Hold down a 3 kg battery pack, 250 x 115 x 70 mm, on the flat floor of a machine that is carried about and driven in a car; reckon with knocks of 5 g from any side, about 150 N. The floor has M4 nuts 139 mm to each side of the pack's middle, 28 mm before and behind its long centre line. The pack's leads leave one short end 46 and 52 mm off that line, each 4 mm thick, and must stay free. Another unit stands 12 mm in front of the pack. The pack's size varies a little and its shell must not be dented. One per machine, 200 a year.

A hat-shaped strap runs over the pack's length and stops it in all directions, so the floor needs no other stops. It is 1.5 mm 5052, laser-cut and bent.

The strap is 80 mm wide: its edge is 40 mm from the centre line, and the nearer lead begins at 44. Its walls stand 1 mm off the pack's ends. A tab 120 mm wide hangs 32 mm down before and behind the pack and keeps it from sliding out sideways. The front tab takes 2.5 mm of the 12 mm that are free.

The top is 74 mm over the floor, 4 mm above the pack. Two 6 mm foam pads go in that gap and are squeezed by a third, so they press on a pack of any real height without hard contact. The feet, 23.5 mm long, take the four M4 screws. The tabs are bent before the hat.

CAD program (FreeCAD, mm):

```python
"""Battery strap. Holds the battery down through two foam pads, squeezed by a third; a tab before and behind keeps it from sliding."""

import math

import FreeCAD as App
import Part
from FreeCAD import Vector


def grid(centre, across, along):
    """The four corners of a hole pattern."""
    return [(centre[0] + i * across / 2, centre[1] + j * along / 2) for i in (-1, 1) for j in (-1, 1)]


CLEAR = {3: 3.4, 4: 4.5, 5: 5.5, 6: 6.6}
COVER_T = 1.5
BATTERY_AT, BATTERY_SIZE = (120, 217), (250, 115, 70)
STRAP_W = 80
STRAP_FOOT = 22
STRAP_PLAY = 1
STRAP_GAP = 4
STRAP_TAB = (120, 32)
STRAP_SCREWS = grid(BATTERY_AT, BATTERY_SIZE[0] + STRAP_FOOT + 6, STRAP_W - 24)


def side(x):
    """Sketches in y and z, facing right."""
    return App.Placement(Vector(x, 0, 0), App.Rotation(Vector(1, 1, 1), 120))


def front(y):
    """Sketches in x and z, facing forward."""
    return App.Placement(Vector(0, y, 0), App.Rotation(Vector(1, 0, 0), 90))


def outline(plane, corners):
    """A polygon; a corner's third number is its radius."""
    points = [Vector(c[0], c[1], 0) for c in corners]
    bends = []
    for i, (u, v, *radius) in enumerate(corners):
        point = points[i]
        if not radius:
            bends.append((point,))
            continue
        r = radius[0]
        a = (points[i - 1] - point).normalize()
        b = (points[(i + 1) % len(points)] - point).normalize()
        angle = a.getAngle(b) / 2
        setback = r / math.tan(angle)
        middle = point + (a + b).normalize() * (r / math.sin(angle) - r)
        bends.append((point + a * setback, middle, point + b * setback))
    edges = []
    for i, bend in enumerate(bends):
        edges.append(Part.LineSegment(bends[i - 1][-1], bend[0]).toShape())
        if len(bend) == 3:
            edges.append(Part.Arc(*bend).toShape())
    return Part.Face(Part.Wire(edges)).transformed(plane.toMatrix())


def bent(plane, path, t, hand=1):
    """The section of a sheet bent along a path; the metal lies left of the path, or right for hand = -1."""
    points = [Vector(u, v, 0) for u, v in path]
    ways = [(b - a).normalize() for a, b in zip(points, points[1:])]
    near, far = [], []
    for point, a, b in zip(points, ways[:1] + ways, ways + ways[-1:]):
        other = point + Vector(-a.y - b.y, a.x + b.x, 0) * (hand * t / (1 + a.dot(b)))
        turn = hand * a.cross(b).z
        radii = ([2 * t], [t]) if turn > 1e-6 else ([t], [2 * t]) if turn < -1e-6 else ([], [])
        near.append((point.x, point.y, *radii[0]))
        far.append((other.x, other.y, *radii[1]))
    return outline(plane, near + far[::-1])


x, y, top = BATTERY_SIZE[0] / 2 + STRAP_PLAY, BATTERY_SIZE[1] / 2 + STRAP_PLAY, BATTERY_SIZE[2] + STRAP_GAP
tab, low = STRAP_TAB[0], top - STRAP_TAB[1]
half = [(x + STRAP_FOOT + COVER_T, 0), (x, 0), (x, top)]

strap = bent(front(STRAP_W / 2), half + [(-u, v) for u, v in half[::-1]], COVER_T, -1).extrude(Vector(0, -STRAP_W, 0))
tabs = bent(side(-tab / 2), [(y, low), (y, top), (-y, top), (-y, low)], COVER_T, -1).extrude(Vector(tab, 0, 0))
part = strap.fuse(tabs).removeSplitter()
for u, v in STRAP_SCREWS:
    part = part.cut(Part.makeCylinder(CLEAR[4] / 2, COVER_T, Vector(u - BATTERY_AT[0], v - BATTERY_AT[1], 0)))

result = part
Part.show(result)
```
